Seal between a control panel and the lid of an outdoor machine. Everything is centred on the panel.

- Lid opening 116 × 86 mm with 22 mm corner radii.
- Panel plate 142 × 98 mm with 10 mm corner radii, above the lid.
- Four M5 screws on 121 × 79 mm. A washer of 10 mm diameter and 1 mm thickness round each sets the gap.
- Must keep out rain and dust, and stay on the lid when the panel is lifted for service.
- Shouldn't show beyond the plate's edge.
- One per machine, 200 a year.

The washers fix the gap at 1 mm, so the free choice is how thick to start. Foam of 1.5 mm is squeezed by a third: enough to follow small unevenness, while four screws still close it without bowing the plate.

Self-adhesive foam stays on the lid at service. It must be a soft closed-cell grade, such as EPDM: open-cell foam squeezed by only a third soaks up rain and lets it through. Blanking on a steel-rule die cuts the outline, opening and holes in one stroke, and such a die is cheap enough for 200 a year.

The outline is 140 × 96 mm, 1 mm inside the plate all round, so squeezed foam stays hidden. The opening follows the lid's. That leaves 12 mm of foam at the ends and 5 mm along the long sides.

The screw holes are 10.4 mm, so the washers sit on the lid and not on foam. The narrowest strip, between a hole and the outer edge, is 3.3 mm. But rain can creep under a screw's head straight into the hole, and then only the 3.5 mm of foam between hole and opening holds it back; this is where a leak would start, and a spray test should look there. The foam can't seal the screws' threads through the lid: that is left to the nylon patch on each screw.

The model, in FreeCAD:

```python
"""Panel gasket."""

import FreeCAD as App
import Part
from FreeCAD import Vector

PANEL_SIZE = (142, 98)
PANEL_R = 10
PANEL_SCREWS = (121, 79)
PANEL_FOAM, PANEL_FOAM_INSET, SHIM = 1.5, 1, (5.3, 10, 1)  # the gasket, and the washers that limit its squeeze
PANEL_CUTOUT = (116, 86, 22)


def grid(across, along):
    return [(sx * across / 2, sy * along / 2) for sx in (-1, 1) for sy in (-1, 1)]


def rounded_plate(length, width, radius):
    plate = Part.makeBox(length, width, PANEL_FOAM, Vector(-length / 2, -width / 2, 0))
    corners = [e for e in plate.Edges if abs(e.Vertexes[0].Z - e.Vertexes[1].Z) > PANEL_FOAM / 2]
    return plate.makeFillet(radius, corners)


gasket = rounded_plate(*[size - 2 * PANEL_FOAM_INSET for size in PANEL_SIZE], PANEL_R - PANEL_FOAM_INSET)
gasket = gasket.cut(rounded_plate(*PANEL_CUTOUT))
for x, y in grid(*PANEL_SCREWS):
    gasket = gasket.cut(Part.makeCylinder(SHIM[1] / 2 + 0.2, PANEL_FOAM, Vector(x, y, 0)))

result = gasket
Part.show(result)
```
